- This plate closes the top of a heat sink's air duct in a cabinet unit and lets the warm air out.
- Datum: x from the unit's centre, z forward from its mounting face, in mm.
- It lies on two ledges, from |x| = 85 to 101 and from z = 39.5 forward. They have M4 threads at x = ±91.5, z = 45 and 109.
- Behind z = 37 it sits between two upright ears with inner faces at x = ±99.5. The back sheet's face is at z = 1.5. The next plate starts at z = 125.5.
- Air: about 45 m³/h rises through it, driven by a small axial fan with little pressure to spare.
- M12 terminals and an M10 earth stud are bolted up above it. No dropped hardware may fall through; the smallest washer is the earth stud's lock washer, 18.1 across and 2.2 thick. Its flat washer is 20 across and 2 thick, and the smallest at the terminals 21.1 across and 2.5 thick.
- Air at 40 °C, warmer after a start. It is part of the earthed case.
- 3,000 a year.

The plate needs as much open area as possible without letting a washer through. It is a flat blank of 1.5 mm galvanised steel, turret punched, with four 4.5 mm holes for the M4 screws.

The openings are slots of 4 × 16 mm, 16.5 mm across the diagonal. The smallest washer, 18.1 mm across, can enter one on edge but cannot pass, because the slot is shorter than the washer is wide. Slots of 4 × 20 mm would stop the terminals' 21.1 mm washers but not the earth stud's: such a slot is 1.9 mm longer than the lock washer is wide, and the 20 mm flat washer slips through too. Webs of 3 mm between slots and 5 mm between rows keep the sheet flat.

Five rows, centred on z = 20, 41, 62, 83 and 104, hold 111 slots, 19 in the first row and 23 in each of the others, together 7,104 mm². Four rows of the longer slots would open 7,040 mm², so the air loses nothing. At 45 m³/h the air leaves at 0.0125 / 0.0071 = 1.8 m/s, which costs the fan only a few pascals. The widest rows end at x = ±79, so the ledges cover none of them.

The outline steps in from 100.5 to 98.5 mm half width behind z = 38, to pass between the ears. This leaves a gap 1 mm wide and over 30 mm long beside each ear, or 1.25 mm wide if the plate sits 0.25 mm to one side on its screws, too narrow for any of the washers. Through a gap of 2 mm the earth stud's flat washer, 2 mm thick or a little less, could drop on edge, and so could the lock washer with the plate to one side. The rear corners clear the bends at the foot of the ears, 1.5 mm in inner radius, by almost 0.4 mm.

CAD program (CadQuery, mm):

```python
"""Vent plate, drawn flat: y here is the brief's z, forward from the mounting face, and z here points up."""

import cadquery as cq

SIDES = (-1, 1)
T = 1.5  # sheet, and its inner bend radius
SIDE_X = 101
EAR_ROOT = 37
CLEAR = {3: 3.4, 4: 4.5, 5: 5.5, 8: 9, 10: 11, 12: 13.5}
PLATE_X, PLATE_SCREW_X, SEAM_D = 100.5, 91.5, 125
REAR_SCREWS = (45, 109)
# The gap of 1 beside each ear is too narrow for a washer on edge
REAR_OUTLINE = [(SIDE_X - T - 1, 2), (SIDE_X - T - 1, EAR_ROOT + 1), (PLATE_X, EAR_ROOT + 1), (PLATE_X, SEAM_D - 0.5)]
VENT, VENT_PITCH = (4, 16), 7  # shorter than the smallest washer is wide, 18.1
REAR_VENTS = [(20, 19), (41, 23), (62, 23), (83, 23), (104, 23)]


def mirrored(half):
    """A whole outline from its right half."""
    return half + [(-x, y) for x, y in reversed(half) if x]


def end_plate(outline, screws, vents):
    plate = cq.Workplane("XY").polyline(mirrored(outline)).close().extrude(T)
    holes = (
        cq.Workplane("XY")
        .pushPoints([(s * PLATE_SCREW_X, d) for s in SIDES for d in screws])
        .circle(CLEAR[4] / 2)
        .extrude(T)
    )
    plate = plate.cut(holes)
    for d, count in vents:
        row = (
            cq.Workplane("XY", origin=(0, d, 0))
            .rarray(VENT_PITCH, 1, count, 1)
            .rect(*VENT)
            .extrude(T)
        )
        plate = plate.cut(row)
    return plate


result = end_plate(REAR_OUTLINE, REAR_SCREWS, REAR_VENTS)
```
